A watertight electronics box on an underwater vehicle needs its cover. The box is 120 × 200 in plan with 6 mm corners; its opening is 94 × 180. Its flat rim has a 2.5 mm O-ring in a groove of its own, and threads for M4 at (±53, ±93) and M3 at (±56, 0). Datum: middle of the cover, y aft, mm.

On top stand two camera brackets, each held by two M3 screws that enter 6 mm, at (±55, −73) and (±55, −19). A compass sits at (0, 76): its 16 mm stem passes inside with an O-ring in a groove 4 to 6.8 below the top face, and M3 screws at (±30, 51) hold it.

Depth 10 m, fresh or sea water. The boards inside should stay visible. One is needed.

The boards should stay visible, so the cover is clear polycarbonate, milled from plate. The box has the seal groove, so my underside stays flat and is easy to polish and wipe clean.

At 10 m the water presses with 0.1 MPa over a span of 94 mm. With 12 mm of thickness that gives about 0.6 × 0.1 × (94/12)² = 3.7 MPa, which is low for polycarbonate. The thickness also serves the top screws. Their threads are 7 mm deep and the drill stops at about 9 mm, so none of them opens a path into the box. It also gives the compass stem's O-ring a full bore to seal in.

That bore is 16 mm with a 1 mm chamfer at the top, so the ring isn't cut on entry. The rim screws get plain clearance holes, 4.5 mm at the corners and 3.4 mm at the middle of the long sides. The outline follows the box, with the same 6 mm corners.

The model, in build123d:

```python
"""Lid."""

import math
from build123d import *

SIDES = (-1, 1)  # starboard, port
PITCH = {3: 0.5, 4: 0.7, 5: 0.8, 6: 1}
CLEAR = {2: 2.4, 3: 3.4, 4: 4.5, 5: 5.5, 6: 6.6}
BOX_W = 120
BOX_L = 200
BOX_CORNER = 6
BOX_Y = 136
LID_T, LID_TAP = 12, 7
BOX_CORNERS = [(sx * (BOX_W / 2 - 7), sy * (BOX_L / 2 - 7)) for sx in SIDES for sy in SIDES]
BOX_MIDDLES = [(s * (BOX_W / 2 - 4), 0) for s in SIDES]  # these screws keep the lid's long sides down on the seal
RING_LEAD_IN = 1  # the chamfer of a bore that an O-ring enters
POD = (92, 40, 17)
POD_Y = 76
POD_EAR = 30
POD_STEM = 16
CAMERA_Y = 90
GLASS_L = 96
END_FLANGE = 3
BRACKET_T = 8
BRACKET_FEET = 27
BRACKET_X = GLASS_L / 2 + END_FLANGE


def outline(corners):
    """A face through (x, y, r) corners, each rounded to r; a negative r is a chamfer."""
    ends = []
    for before, (x, y, *r), after in zip(corners[-1:] + corners, corners, corners[1:] + corners[:1]):
        at, r = Vector(x, y), r[0] if r else 0
        a, b = (Vector(*before[:2]) - at).normalized(), (Vector(*after[:2]) - at).normalized()
        half = math.radians(a.get_angle(b)) / 2
        back = r / math.tan(half) if r > 0 else -r
        ends.append((at + a * back, at + (a + b).normalized() * (r / math.sin(half) - r), at + b * back, r))
    edges = []
    for (start, middle, end, r), following in zip(ends, ends[1:] + ends[:1]):
        if r:
            edges.append(Edge.make_three_point_arc(start, middle, end) if r > 0 else Edge.make_line(start, end))
        edges.append(Edge.make_line(end, following[0]))
    face = Face(Wire(edges))
    return face if face.normal_at().Z > 0 else -face


def half_section(corners):
    """The half section of a round piece about z, from (diameter, z, r) corners."""
    return Plane.XZ * outline([(d / 2, *rest) for d, *rest in corners])


def tapped(m, depth):
    """A blind tapped hole down from z = 0; the drill goes three pitches further."""
    core, bottom = m - PITCH[m], depth + 3 * PITCH[m]
    return Solid.revolve(half_section([(0, 0), (m, 0), (m, -depth), (core, -depth), (core, -bottom), (0, -bottom - 0.3 * core)]), 360, Axis.Z)


LID_HOLES = [(sx * (BRACKET_X + BRACKET_T / 2), CAMERA_Y - BOX_Y + sy * BRACKET_FEET) for sx in SIDES for sy in SIDES] + [(s * POD_EAR, POD_Y - POD[1] / 2 - 5) for s in SIDES]

with BuildPart() as lid:
    with BuildSketch():
        RectangleRounded(BOX_W, BOX_L, BOX_CORNER)
        with Locations(*BOX_CORNERS):
            Circle(CLEAR[4] / 2, mode=Mode.SUBTRACT)
        with Locations(*BOX_MIDDLES):
            Circle(CLEAR[3] / 2, mode=Mode.SUBTRACT)
    extrude(amount=LID_T)
    with Locations((0, POD_Y, LID_T)):
        CounterSinkHole(POD_STEM / 2, POD_STEM / 2 + RING_LEAD_IN, LID_T, 90)
    with Locations(*[(x, y, LID_T) for x, y in LID_HOLES]):
        add(tapped(3, LID_TAP), mode=Mode.SUBTRACT)

result = lid.part
```
